This block distributes air in a worn supply that drives eight pouches.

Datum: its hose-end face x = 0, mid-width y = 0, housing floor z = 0.
- Room: 57 mm long, 76 mm wide, 32 mm high, less two lid posts, 9 mm across and full height, at (3.7, ±34), and two stops on the floor, 4 mm high, from x = 49 at y = −9 and 31
- Nine valves, 7 mm wide and 31 mm long, ports in line at 4 mm pitch (vacuum, outlet, pressure), M2 screws 9.5 mm either side of the outlet; 2 mm rubber seals under them
- Eight valves feed hose ports on x = 0, at y = ±2.5 to ±17.5, 5 mm pitch, z = 4.6; M2.5 screws at y = ±23
- The ninth vents the pressure side
- Connections for two pumps and a pressure sensor, 3 mm spigots, opposite the hose end
- Relief cartridge 5.5 × 7.3 mm; 10 mm umbrella valve on the vacuum side
- Fixing screws at (44.7, −33.8) and (14.7, 33.8), on bosses 7.5 mm high
- Store at least 16 cm³ of air; 1.5 bar at most
- 20 a year

Eight outlets must narrow from the valves' pitch to 5 mm while crossing the vacuum gallery and passing under an air store. Drilled blocks would need many plugs and joints, so I print it in one piece in tough resin, with the valves' face up.

The valves stand at 7.3 mm pitch on a 12 mm high bed. Under them run two 3 mm galleries, with 2 mm outlet passages below. Pockets 1.5 mm deep squeeze the 2 mm seals by a quarter.

The tank fills the height beside the valves: four rooms of about 18 cm³ in all. The 1.2 mm webs between them cut the roof's span from 17.7 to 12.4 mm. At 1.5 bar the 2 mm roof then sees about 0.5 × 0.15 × 12.4² / 2² = 2.9 MPa, half of what it would without webs. Holes at floor and roof join the rooms and let resin run to the 3.1 mm drain hole in the roof, which a bonded 3 mm pin then shuts.

The relief valve's boss grows from the tank wall on a 45° corbel, so it needs no support inside the tank. The screws of the valves and the hose end go into bonded inserts, since cured resin does not melt round them.

The part in build123d (millimetres):

```python
"""Manifold. Here the hose-end face lies at x = -11.7, and the housing's floor at z = 2.
Under the valves run a vacuum and a pressure gallery; the middle port of each pouch's valve leads to the hose-end face.
The vacuum gallery blows off through an umbrella valve. The pressure gallery leads to the tank, its relief valve, the sensor and the vent valve."""

from math import copysign
from build123d import *

BOX_X = -14
BOX_H = 34
WALL = 2
FIT = 0.3
INSERT_L = 4
SCREW_HOLE = 2.9
SCREW_ROOM = 7
BOND = 0.1
INSERT_D = 3.5
VALVE_SCREW_D = 2
VALVE_INSERT_D = 3
VALVE_X = 11.5
VALVE_PITCH = 7.3
VALVE_YS = [VALVE_PITCH * (n - 3.5) for n in range(9)]  # a valve for each pouch, then the tank's vent valve
PORT_X, PORT_PITCH, PORT_D = 23.5, 4, 1.6  # vacuum, outlet and pressure port, in this order along x
VALVE_SCREW_XS = (-9.5, 9.5)
MANIFOLD_X, MANIFOLD_END, MANIFOLD_H, BED_YS = BOX_X + WALL + FIT, 37, 12, (-30, 37.4)
VALVE_Z = WALL + MANIFOLD_H
MANIFOLD_SCREWS = [(33, -33.8), (3, 33.8)]
LUG_W = 7.6
LUG_H = 4.5
LUG_HOLE = 3.1
LUG_Z = VALVE_Z - LUG_H
TANK_END, TANK_W, TANK_FLOOR, TANK_TOP, TANK_SIDE, TANK_CORNER = VALVE_X - 1.5, 58, 9.5, BOX_H - 1, 2.5, 1.5
TANK_ROOMS = 4
WEB_T = 1.2
WEB_HOLE = 5
PLUG_D = 3
TANK_X, ROOM_PITCH = (MANIFOLD_X + TANK_END) / 2, (TANK_W - 2 * TANK_SIDE + WEB_T) / TANK_ROOMS
ROOM_YS = [ROOM_PITCH * (n - (TANK_ROOMS - 1) / 2) for n in range(TANK_ROOMS)]
RELIEF_OFF = 3  # from the tank's side wall
RELIEF_AT, DRAIN_AT = (TANK_X, TANK_SIDE - TANK_W / 2 + RELIEF_OFF, TANK_TOP), (TANK_X, ROOM_YS[-1], TANK_TOP)
RELIEF_D = 5.5
RELIEF_L = 7.3
RELIEF_SEAT = 1.5
RELIEF_ROOM = 4.2
GALLERY_D, GALLERY_Z, OUTLET_Z, PASSAGE_D, DUCT_Y = 3, 9, 5, 2, 3 * VALVE_PITCH
UMBRELLA_AT = (PORT_X - PORT_PITCH, -35, WALL + MANIFOLD_H / 2)
UMBRELLA_STEM = 1.8
UMBRELLA_SEAT = 1.5
BLOW_HOLES, BLOW_CIRCLE, BLOW_ROOM = 6, 5.6, 8.4
FEED_Z = 7.5
PRESSURE_FEED, VACUUM_FEED, SENSOR_TAP = (DUCT_Y, FEED_Z), (0, OUTLET_Z), (-DUCT_Y, FEED_Z)  # y and z
SPIGOT_D = 3
SPIGOT_L = 4
GASKET_L = 13
GASKET_W = 5
GASKET_SEAT = 1.5
GASKET_ROOM = 0.45
OUTLET_PITCH = 5
FACE_Z = 6.6
HOSE_PLUG_SCREWS = (-23, 23)
OUTLET_YS = [OUTLET_PITCH * (n - 3.5) for n in range(8)]
SENSOR_NOZZLE_D = 3
SENSOR_NOZZLE_L = 5


def block(x, y, z):
    """A block between two x, two y and two z."""
    return Solid.make_box(x[1] - x[0], y[1] - y[0], z[1] - z[0], Plane((x[0], y[0], z[0])))


def rod(start, way, d, long):
    return Solid.make_cylinder(d / 2, long, Plane(start, z_dir=way))


def about(middle, size):
    return middle - size / 2, middle + size / 2


def passage(d, *points):
    """An air way that starts along x and bends at the inner points."""
    with BuildPart() as way:
        with BuildLine():
            FilletPolyline(*points, radius=GALLERY_D)
        with BuildSketch(Plane(points[0], z_dir=(1, 0, 0))):
            Circle(d / 2)
        sweep()
    return way.part


def relief_boss():
    """It grows out of the tank's side wall on a corbel of 45 degrees, so that each layer is printed on the one before, with no support inside the tank."""
    (x, y, top), wide = RELIEF_AT, RELIEF_D + 2 * RELIEF_SEAT
    back, front, seat_z = y - RELIEF_OFF - 1, y + wide / 2, top - RELIEF_L - RELIEF_SEAT
    with BuildPart() as boss:
        with BuildSketch(Plane.XY.offset(top)):
            with Locations((x, y - wide / 2)):
                SlotCenterToCenter(wide, wide, rotation=90)
        extrude(amount=TANK_FLOOR - top)
        with BuildSketch(Plane.YZ.offset(x)):
            Polygon((back, top), (back, seat_z - (front - back)), (front + 1, seat_z + 1), (front + 1, top), align=None)
        extrude(amount=wide, both=True, mode=Mode.INTERSECT)
    return boss.part


def tank():
    """Four rooms with round corners. The webs between them tie the walls together, and are pierced at floor and roof."""
    long, high, boss = TANK_END - MANIFOLD_X - 2 * WALL, TANK_TOP - WALL - TANK_FLOOR, relief_boss()
    with BuildPart() as rooms:
        with Locations(*[(TANK_X, y, TANK_FLOOR + high / 2) for y in ROOM_YS]):
            Box(long, ROOM_PITCH - WEB_T, high)
        fillet(rooms.edges(), TANK_CORNER)
        for z in (TANK_FLOOR + WEB_HOLE / 2 + FIT, TANK_FLOOR + high - WEB_HOLE / 2 - FIT):
            add([rod((TANK_X, y + ROOM_PITCH / 2 - WALL - WEB_T / 2, z), (0, 1, 0), WEB_HOLE, WEB_T + 2 * WALL) for y in ROOM_YS[:-1]])
        add(boss, mode=Mode.SUBTRACT)
    return rooms.part


vacuum, pressure, (ux, uy, uz) = PORT_X - PORT_PITCH, PORT_X + PORT_PITCH, UMBRELLA_AT
first, last, vent = VALVE_YS[0] - GALLERY_D / 2, VALVE_YS[-2] + GALLERY_D / 2, VALVE_YS[-1]
rooms, rise = tank(), TANK_FLOOR + GALLERY_D - OUTLET_Z
bores = [passage(PASSAGE_D, (PORT_X + PASSAGE_D / 2, y, OUTLET_Z), (TANK_END - 1, y, OUTLET_Z), (MANIFOLD_X + SCREW_ROOM, port, FACE_Z), (MANIFOLD_X, port, FACE_Z))
         for y, port in zip(VALVE_YS, OUTLET_YS)]
# two ducts join the pressure gallery to the tank, between the outlets and under the vacuum gallery
bores += [passage(GALLERY_D, (pressure + GALLERY_D / 2, y, OUTLET_Z), (VALVE_X, y, OUTLET_Z), (VALVE_X - rise, y, OUTLET_Z + rise)) for y in (-DUCT_Y, DUCT_Y)]
with BuildPart() as manifold:
    add([block((MANIFOLD_X, TANK_END), about(0, TANK_W), (WALL, TANK_TOP)), block((TANK_END, MANIFOLD_END), BED_YS, (WALL, VALVE_Z))])
    fillet([edge for edge in manifold.edges().filter_by(Axis.Z) if abs(edge.center().X - TANK_END) > 1], 1.5)
    with BuildSketch(Plane.XY.offset(LUG_Z)):
        for x, y in MANIFOLD_SCREWS:
            with Locations((x, y - copysign(LUG_W / 2, y))):
                SlotCenterToCenter(LUG_W, LUG_W, rotation=90)
    extrude(amount=LUG_H)
    add(block(about(ux, MANIFOLD_H), (uy, BED_YS[0]), (WALL, VALVE_Z)))
    # the gaskets' pockets and the tank
    with BuildSketch(Plane.XY.offset(VALVE_Z)):
        with Locations(*[(PORT_X, y) for y in VALVE_YS]):
            RectangleRounded(GASKET_L + 2 * GASKET_ROOM, GASKET_W + 2 * GASKET_ROOM, 1)
    extrude(amount=-GASKET_SEAT, mode=Mode.SUBTRACT)
    add(rooms, mode=Mode.SUBTRACT)
    # the umbrella valve's seat
    with BuildSketch(Plane((ux, uy, uz), z_dir=(0, 1, 0))):
        Circle(UMBRELLA_STEM / 2)
        with PolarLocations(BLOW_CIRCLE / 2, BLOW_HOLES):
            Circle(PORT_D / 2)
    extrude(amount=UMBRELLA_SEAT, mode=Mode.SUBTRACT)
    bores.append(rod((ux, uy + UMBRELLA_SEAT, uz), (0, 1, 0), BLOW_ROOM, BED_YS[0] - uy - UMBRELLA_SEAT))
    # the tank's drain hole, and the relief valve's seat
    bores += [rod(DRAIN_AT, (0, 0, -1), PLUG_D + BOND, WALL), rod(RELIEF_AT, (0, 0, -1), RELIEF_D + BOND, RELIEF_L), rod(RELIEF_AT, (0, 0, -1), RELIEF_ROOM, RELIEF_L + RELIEF_SEAT + RELIEF_D + 2)]
    # galleries, ports and inserts
    bores += [rod((x, start, GALLERY_Z), (0, 1, 0), GALLERY_D, end - start) for x, start, end in ((vacuum, BED_YS[0], last), (pressure, first, vent + GALLERY_D / 2))]
    for y in VALVE_YS:
        ports = ((vacuum, OUTLET_Z), (PORT_X, GALLERY_Z)) if y == vent else ((vacuum, GALLERY_Z), (PORT_X, OUTLET_Z), (pressure, GALLERY_Z))
        bores += [rod((x, y, VALVE_Z), (0, 0, -1), PORT_D, VALVE_Z - z) for x, z in ports]
        for x in VALVE_SCREW_XS:
            bores += [rod((PORT_X + x, y, VALVE_Z), (0, 0, -1), d, deep) for d, deep in ((VALVE_INSERT_D + BOND, INSERT_L), (VALVE_SCREW_D + 0.4, INSERT_L + 1))]
    bores += [rod((x, y, LUG_Z), (0, 0, 1), LUG_HOLE, LUG_H) for x, y in MANIFOLD_SCREWS]
    bores += [rod((MANIFOLD_X, y, FACE_Z), (1, 0, 0), d, deep) for y in HOSE_PLUG_SCREWS for d, deep in ((INSERT_D + BOND, INSERT_L), (SCREW_HOLE, INSERT_L + 1))]
    # the vent valve's middle port lies on the pressure gallery, and the port that is open without current leads to the air
    bores += [rod((pressure, vent, GALLERY_Z), (-1, 0, 0), PASSAGE_D, PORT_PITCH + PASSAGE_D / 2), rod((TANK_END, vent, OUTLET_Z), (1, 0, 0), PASSAGE_D, vacuum + PASSAGE_D / 2 - TANK_END)]
    # the pressure pump's feed and the sensor's tap, each where a duct rises to the gallery
    for (y, z), d, deep in ((PRESSURE_FEED, SPIGOT_D, SPIGOT_L), (SENSOR_TAP, SENSOR_NOZZLE_D + BOND, SENSOR_NOZZLE_L)):
        bores += [rod((MANIFOLD_END, y, z), (-1, 0, 0), *size) for size in ((PASSAGE_D, MANIFOLD_END - pressure), (d, deep + 0.5))]
        bores.append(rod((pressure, y, OUTLET_Z), (0, 0, 1), GALLERY_D - 0.4, GALLERY_Z - OUTLET_Z))
    # the vacuum pump's feed dives under the pressure gallery
    bores.append(rod((MANIFOLD_END, *VACUUM_FEED), (-1, 0, 0), SPIGOT_D, MANIFOLD_END - vacuum + GALLERY_D * 0.6))
    bores.append(rod((vacuum, *VACUUM_FEED), (0, 0, 1), GALLERY_D + 0.2, GALLERY_Z - OUTLET_Z))
    add(bores, mode=Mode.SUBTRACT)

result = manifold.part
```
